- Seals the joint between a gear case and its cover against synthetic gear oil, for ten years without an oil change.
- Datum: the centre of the joint. Both rims are 122 mm wide and 158 high, with corners of R25.
- A metal land inside the joint sets the gap at 0.8 mm. Its outer edge measures 96 x 130 mm, R10.5, and the gasket must never get onto it.
- Ten M6 screws pass through: at 55.5 mm to each side, at heights of -42, 0 and 42; and at 22 mm to each side, at heights of -73 and 73.
- Two 4 mm dowels: at (-48.5, -66) and (48.5, 66).
- It is laid over the dowels by hand before the cover goes on.
- 3,000 a year.

The land fixes the gap, so the sheet's thickness decides the sealing pressure. A 1 mm sheet is squeezed to 0.8, a fifth, however hard the screws are pulled.

NBR-bonded cork resists the oil and is soft enough for a machined aluminium face. The outline is flat, so a steel-rule die cuts it in one stroke.

The outside follows the rims. The opening is 97 x 131 mm with R11 corners, which leaves 0.5 mm to the land all round before the squeeze; a gasket caught on the land would hold the joint open. That makes the band 12.5 mm wide at the sides and 13.5 at top and bottom.

For solid rubber, 0.5 mm is too little. Rubber keeps its volume, so a 12.5 mm band squeezed from 1 mm to 0.8 spreads to 15.6, about 1.6 at each edge. It reaches the land while that is still 0.13 mm off the case, and can be caught there. So the sheet is 1 mm NBR-bonded cork, of a grade that gives by a fifth at about 3 MPa: the cork takes up the squeeze and hardly spreads. Even a quarter of the rubber's spread would be only 0.4 mm at each edge, short of the land. On 5,800 mm² the squeeze takes 17 kN, or 1.7 kN a screw, which an M6 gives easily. Whether the cork keeps its pressure for ten years is still to be tested.

Holes of 4.2 mm on the dowels hold the gasket in place while the cover is fitted. The screw holes are 6.2 mm and keep at least 3.9 mm of cork toward the oil.

CAD program (CadQuery, mm):

```python
"""Case gasket. The origin lies 16.5 below the centre of the joint, with y up."""

import cadquery as cq

GASKET_SHEET = 1  # NBR-bonded cork; solid rubber would spread onto the land
WALL = 4  # die castings
RIM_W, RIM_H, RIM_R, RIM_Y = 122, 158, 25, 16.5
RIM_SCREWS = [(s * 55.5, RIM_Y + y) for s in (-1, 1) for y in (-42, 0, 42)] + [(s * 22, RIM_Y + y) for s in (-1, 1) for y in (-73, 73)]
RIM_DOWELS = [(-48.5, RIM_Y - 66), (48.5, RIM_Y + 66)]
GASKET_BOLT_HOLE, GASKET_DOWEL_HOLE = 6.2, 4.2
COVER_W = 97
COVER_H = 131
COVER_R = 11
LAND_W = 3.5  # a land inside the gasket meets the case, and sets the squeeze


def rounded_sheet(width, height, radius, y):
    return (
        cq.Workplane("XY", origin=(0, y, 0))
        .rect(width, height)
        .extrude(GASKET_SHEET)
        .edges("|Z")
        .fillet(radius)
    )


def cover_opening(y, grow=0):
    """The mouth of the cover's room; grown, the outline of its land and of the gasket's hole."""
    return rounded_sheet(COVER_W + 2 * (grow - WALL), COVER_H + 2 * (grow - WALL), COVER_R + grow - WALL, y)


result = (
    rounded_sheet(RIM_W, RIM_H, RIM_R, RIM_Y)
    .cut(cover_opening(RIM_Y, LAND_W + 0.5))
    .faces(">Z")
    .workplane(origin=(0, 0, 0))
    .pushPoints(RIM_SCREWS)
    .hole(GASKET_BOLT_HOLE)
    .pushPoints(RIM_DOWELS)
    .hole(GASKET_DOWEL_HOLE)
)
```
